When a cupboard door shuts, something behind the right-hand edge of the opening has to meet it and hold the magnetic catch. The door's back closes level with the inner face of the cabinet's front, and the piece attaches to that face. It should reach 12 mm into the opening. The catch has a foot of 46 x 16, 3 thick, held by two 2.5 x 16 wood screws 34 apart; it sits upright on the face toward the hinge, with its centre line 9.5 mm behind the door's back. The magnet pulls with 20 N and people slam doors. The cupboard is damp at times, and 10,000 are made yearly.

A plain beech block does both jobs. It is 40 wide: 12 stands in the opening, and 28 is glued behind the front. The door's edge stands 3.3 mm clear of the opening's, so the door meets 8.7 of the 12. At 100 long that is 2,800 mm² of glue, but a slam tries to peel the block off backwards, and glue alone is too weak for that. The door weighs about 2.6 kg, of which a third counts at its edge; at 2 m/s that is 1.7 J, or some 0.9 kN if it stops within 2 mm. This force acts 21.6 mm from the middle of the glue, so the glue's edge at the opening sees 900 / 2,800 + 900 x 21.6 / (100 x 28² / 6) = 1.8 MPa, about what plywood bears across its plies.

So two 4 x 35 countersunk wood screws go through the 15 mm front into the block, besides the glue. Their pilot holes are 2.5 mm and 22 deep, in the face that is glued, 10 mm from the opening's edge and 70 apart. The heads are sunk 1 mm and filled before painting, which puts 21 mm of screw into the beech. If the glue let go, the block would tip about its far edge, 18 mm from the screws, and each would take 900 x 35.6 / 18 / 2 = 0.9 kN. The thread in beech holds over 2 kN, and the 8 mm head in the plywood some 1.5 kN.

The front's designer is asked for two 4.5 mm holes to match, 10 mm from the opening's right-hand edge and 35 above and below its mid-height, countersunk to 10 mm across on the outside.

The catch's foot covers the side face from 1.5 to 17.5 behind the door, so a depth of 25 leaves 7.5 mm of wood beyond it. The length of 100 leaves 27 mm above and below the foot, so the catch's screws sit well away from the end grain.

The catch's two pilot holes are 1.8 mm and 16 deep. Its screws go 13 mm into the wood after the 3 mm foot, so they never bottom. The block is sawn from planed strip with the grain along its length, and drilled.

CAD program (OpenSCAD, mm):

```openscad
// Door stop.

$fn = 96;

PILOT = 1.8;
PILOT_DEPTH = 16;
STOP_W = 40;
STOP_T = 25;
STOP_L = 100;
CATCH_W = 16;
CATCH_PITCH = 34;
STRIKE_T = 1.5;
CATCH_LINE = STRIKE_T + CATCH_W / 2;
STOP_LAP = 12;  // stands in the opening
SCREW_PILOT = 2.5;  // for 4 x 35 wood screws through the front
SCREW_PILOT_DEPTH = 22;
SCREW_IN = 10;  // from the opening's edge
SCREW_PITCH = 70;

eps = 0.01;

difference() {
    translate([0, 0, -STOP_L / 2])
        cube([STOP_W, STOP_T, STOP_L]);

    for (end = [-1, 1])
        translate([-eps, CATCH_LINE, end * CATCH_PITCH / 2])
            rotate([0, 90, 0])
                cylinder(d = PILOT, h = PILOT_DEPTH + eps);

    // glued face
    for (end = [-1, 1])
        translate([STOP_LAP + SCREW_IN, -eps, end * SCREW_PITCH / 2])
            rotate([-90, 0, 0])
                cylinder(d = SCREW_PILOT, h = SCREW_PILOT_DEPTH + eps);
}
```
